Two thumb levers, one each side of a feeder's frame, rock through 10° on a common line. We need the axle that carries them.

Taking the frame's middle plane as zero, the web is 2 mm thick and has a 5.00 mm hole. Each lever has two ears with 7.0 mm holes, and lies between 1.25 and 9.25 mm out. On the far side the lever turns on a separate sleeve, 6.85 mm outside and 5.00 mm inside, that reaches from the web to 9.35 mm. On the near side it turns on the axle itself.

M3 screws with heads 12 mm wide and 0.8 mm thick keep the levers on; no head may pass 10.3 mm. A hard thumb push puts 25 N on one lever's pivot, centred 5.25 mm out. The thin web must hold the axle square without play. One per feeder, 20,000 a year.

A pressed pin would have only 2 mm of web to keep it square, so the axle is clamped. Its near half is a 6.85 mm journal whose shoulder bears on the web. A 4.96 mm shank passes through the hole and carries the sleeve. The shank ends at 9.05 mm, 0.3 mm inside the sleeve, so the far screw's head presses on the sleeve and pinches the web between sleeve and shoulder.

The near journal ends at 9.35 mm and its screw's head at 10.15 mm, inside the limit; the lever keeps 0.35 mm of side play.

Both ends are tapped M3, 6 mm deep. The tapped hole stops short of the web, so the shank is solid where it bends: 25 N on 4.25 mm gives 106/12 = 9 MPa.

Stress is therefore no issue, and 303 stainless is used because it turns and taps easily and needs no coating on the journal. The shank and journal are turned from bar, and the journal's end in a second set-up.

The model, in FreeCAD:

```python
"""Release axle. The near lever's journal, and a shank through the web. The far screw clamps the web between shoulder and sleeve."""

import math
import FreeCAD as App
import Part
from FreeCAD import Vector

WEB = 1  # half the middle web
PITCH = {1.6: 0.35, 2: 0.4, 2.5: 0.45, 3: 0.5, 5: 0.8}  # ISO 261 coarse threads
EDGE_BREAK = 0.2
LANE = 5.25  # half the lane pitch
RELEASE_HALF = 4
RELEASE_AXLE_END = LANE + RELEASE_HALF + 0.1
RELEASE_JOURNAL = 6.85
RELEASE_SHANK = 4.96
RELEASE_ENDS, RELEASE_THREAD = {-1: -RELEASE_AXLE_END, 1: RELEASE_AXLE_END - 0.3}, 6  # the shank ends inside the sleeve
DRILL_POINT = 140


def pilot(d, depth):
    """Diameter and full depth of the drilled hole for a tap."""
    return round(d - PITCH[d], 2), depth + 1.6 * PITCH[d]


def hole(d, depth, mouth, down, angle=DRILL_POINT):
    """A tapped hole as its tools leave it, from its mouth down."""
    drill, full = pilot(d, depth)
    point = drill / 2 / math.tan(math.radians(angle / 2))
    thread = Part.makeCylinder(d / 2, depth, mouth, down)
    bore = Part.makeCylinder(drill / 2, full, mouth, down)
    tip = Part.makeCone(drill / 2, 0, point, mouth + down * full, down)
    return thread.multiFuse([bore, tip]).removeSplitter()


journal, stem, (near, far), edge = RELEASE_JOURNAL / 2, RELEASE_SHANK / 2, RELEASE_ENDS.values(), EDGE_BREAK
axle = Part.makeCone(journal - edge, journal, edge, Vector(0, 0, near)).multiFuse([
    Part.makeCylinder(journal, -WEB - near - edge, Vector(0, 0, near + edge)),
    Part.makeCylinder(stem, far - edge + WEB, Vector(0, 0, -WEB)),
    Part.makeCone(stem, stem - edge, edge, Vector(0, 0, far - edge)),
]).removeSplitter()
for s, end in RELEASE_ENDS.items():
    axle = axle.cut(hole(3, RELEASE_THREAD, Vector(0, 0, end), Vector(0, 0, -s)))

result = axle
Part.show(result)
```
